- One of two rails under a drone's tray. Payload frames bolt up against its underside.
- Datum: the drone's centre, y toward the tail. The rail's line is at x = 128 mm.
- Payload: M4 screws at y = −108 and y = 2, and a 4 mm dowel at y = −53. The frame lies flat on the whole face.
- Above: a 2 mm tray, then hangers with M3 threads at y = ±85 on the same line.
- Sideways room: from x = 106 (screw heads) to x = 150 (a leg).
- Load: half of a 10 kg payload. At full thrust it pulls with 135 N a rail.
- Frames are changed often, in dirt and dew.
- 120 a year.

All five holes lie on one line, so a plain flat bar does the job: 12 × 6 mm and 210 mm long, sawn from 6061-T6 with rounded edges. A jig holds the bar on the mill for all five, and the rail is anodised.

The hangers' screws come from below, through rail and tray. The payload seats on that same face, so their countersinks are 0.3 mm deeper than flush, and no head can hold the frame off.

The M4 threads go through the full 6 mm. The tray closes them above, so dirt has to be blown out from below. Bare aluminium threads wear with grit and frequent changes until a screw strips and the payload can drop, so both holes take M4 stainless wire inserts, 6 mm long, which are set after anodising. The dowel hole lies midway between them. At 4.0 mm it would leave a 4 mm dowel no play, and anodising would tighten it further, so a frame would jam or not go on. It is milled as a slot, 4.2 mm wide along the rail and 5.2 mm long across it. The countersunk screws centre each rail on its hangers, and these can sit 0.2 mm to either side in their own screw holes, so the dowel holes of the two rails can be 0.4 mm off their distance. Round 4.2 mm holes would take up only 0.2 mm of that; the slots take up 1.2 mm, and the payload's screws hold the frame sideways. The moment at the slot is only about 0.2 N m, so the bar bears the wider cut.

For strength I take 67 N at each payload screw and supports 170 mm apart. The rear payload screw sits near the middle of that span, where the moment is about 2.1 N m. The insert's thread is 4.9 mm wide there, which leaves the section about 35 mm³, so the stress is near 60 MPa; 6061-T6 yields at 240 MPa or more.

The model, in CadQuery:

```python
"""Tray rail. The payload seats on its underside.
The origin is the bar's centre, which lies at x = 128, y = -13 from the drone's centre; z points up."""

import cadquery as cq

CLEAR = {2.5: 2.9, 3: 3.4, 4: 4.5}  # clearance holes
HANGER_YS = (-85, 85)
RAIL_W, RAIL_H, RAIL_L, RAIL_ROUND, RAIL_Y = 12, 6, 210, 2, -13
RAIL_SCREW_SUNK = 0.3  # the heads lie below the face that the payload seats on
PAYLOAD_Y = -53
PAYLOAD_SCREW_YS, PAYLOAD_INSERT_D = (PAYLOAD_Y - 55, PAYLOAD_Y + 55), 4.9  # two threads in each rail, for M4 wire inserts 6 mm long
PAYLOAD_SLOT = (5.2, 4.2)  # for a 4 mm dowel: across the rail, and along it

COUNTERSINK_D = 6.72  # ISO 10642 M3
RAIL_COUNTERSINK_D = COUNTERSINK_D + 2 * RAIL_SCREW_SUNK

screws_at = [(0, y - RAIL_Y) for y in HANGER_YS]
underside = cq.Plane(origin=(0, 0, -RAIL_H / 2), xDir=(-1, 0, 0), normal=(0, 0, -1))

rail = (
    cq.Workplane("XY")
    .box(RAIL_W, RAIL_L, RAIL_H)
    .edges("|Y")
    .fillet(RAIL_ROUND)
    .copyWorkplane(cq.Workplane(underside))
    .pushPoints(screws_at)
    .cskHole(CLEAR[3], RAIL_COUNTERSINK_D, 90)
    .pushPoints([(0, y - RAIL_Y) for y in PAYLOAD_SCREW_YS])
    .hole(PAYLOAD_INSERT_D)
    .pushPoints([(0, PAYLOAD_Y - RAIL_Y)])
    .slot2D(*PAYLOAD_SLOT)
    .cutBlind(-RAIL_H)
)

result = rail
```
